Background: a two-camera head tilts under an aircraft's belly. Its housing is split across the tilt axis; this is the outer end, which holds the daylight camera and closes the head. Datum: the tilt axis, measured outward from the split.

- The other half is a drum 54 across, cut flat 22 in front of the axis. The outsides must match.
- Screws of 2.2 mm go into the drum 19 above and 19 below the axis, driven from the outer end.
- The camera is 17 square, centred at 8.7. It reaches 14 behind the axis and 8 in front, and its 14 mm lens reaches 19.3 in front.
- A glass window, 14 across and 1 thick, is bonded in front of the lens, which needs a clear view of 11.
- Five 0.7 mm cores cross the split behind the camera.
- Wind at 90 km/h, light rain. The motor is small, so every gram counts.

We need 40 a year.

Low mass and a snug camera pocket call for a thin shell with its mounts inside. Sintered PA12 gives both in one piece, and paint closes its surface against rain.

The dome is 25 mm long. It starts at the drum's 27 mm radius and rounds off with a 22 mm radius, which takes away weight far from the tilt motor and eases the wind. The wall is 1.5 mm.

The camera slides in from the split side, into a pocket 0.1 mm larger on each side, and is glued there. At full width up to the front wall, the pocket's two outer front corners would come within 0.3 mm of the rounded outside: too thin to sinter soundly or to keep rain out. So the pocket narrows from 17 mm in front of the axis onward, to 14.2 mm wide and 15.8 mm deep from the split. The lens still slides in, and at least 1.7 mm of wall is left at these corners. The front wall is 2.5 mm thick at the lens. A recess 14.3 mm across and 1 mm deep takes the window flush, and an 11 mm opening behind it leaves a ledge of about 1.6 mm for the glue.

Two 2.4 mm holes pass the screws into the drum. Their heads sit in 5 mm bores, on floors 2 mm thick, so nothing stands out of the round end. A 1.5 mm web along the split stiffens the rim, with a notch for the leads.

The part in CadQuery (millimetres):

```python
"""Camera dome. X runs outward along the tilt axis, with the split at X = 13; the cameras look along +Y, and Z is up."""

import cadquery as cq

WALL = 1.5
CAMERA_R = 27
CAMERA_X = (-23, 13, 38)
CAMERA_FACE = 22
DAYLIGHT = (21.7, 17)  # place along the tilt axis and size of the camera
LENS_D, NECK_Y = 14, 17  # the daylight camera's lens, and where its pocket narrows to pass only that
DOME_R = 22
CAMERA_SCREWS = [(0, -19), (0, 19)]

split, x1 = CAMERA_X[1:]
x, size = DAYLIGHT


def block(x0, x1, y0, y1, z0, z1):
    return cq.Workplane("XY", origin=(x0, y0, z0)).box(x1 - x0, y1 - y0, z1 - z0, centered=False)


def pegs(d, x0, x1):
    """Round pegs along X at the camera screws."""
    return cq.Workplane("YZ", origin=(x0, 0, 0)).pushPoints(CAMERA_SCREWS).circle(d / 2).extrude(x1 - x0)


def drum(inset, start):
    """The round dome from start outward, with its flat facing +Y."""
    return (
        cq.Workplane("XZ")
        .moveTo(start, 0)
        .lineTo(start, inset - CAMERA_R)
        .lineTo(x1 - DOME_R, inset - CAMERA_R)
        .tangentArcPoint((x1 - inset, DOME_R - CAMERA_R), relative=False)
        .lineTo(x1 - inset, 0)
        .close()
        .revolve(360, (0, 0, 0), (1, 0, 0))
        .cut(block(-50, 50, CAMERA_FACE - 1.6 * inset, 50, -50, 50))
    )


hollow = (
    drum(WALL, split + 1.5)
    .cut(pegs(7.5, split, 45))
    .cut(block(split, x + size / 2 + 1.2, -15.5, 30, -size / 2 - 1.3, size / 2 + 1.3))
)
window = cq.Workplane("XZ", origin=(x, CAMERA_FACE, 0))

result = (
    drum(0, split)
    .cut(hollow)
    # way for the lead between the cameras
    .cut(block(split - 3.5, split + 2, -23, -17, -9, 9))
    .cut(block(split - 10, split + 10, -20, -13, -3, 3))
    # way for the lens; leaves 1.7 of wall at the corners
    .cut(block(split, x + LENS_D / 2 + 0.1, 0, CAMERA_FACE - 2.5, -LENS_D / 2 - 0.1, LENS_D / 2 + 0.1))
    .cut(block(split, x + size / 2 + 0.1, -14.1, NECK_Y, -size / 2 - 0.1, size / 2 + 0.1))
    .cut(window.circle(11 / 2).extrude(4))
    .cut(window.circle(14.3 / 2).extrude(1))
    .cut(pegs(2.4, split, split + 2))
    .cut(pegs(5, split + 2, split + 32))
)
```
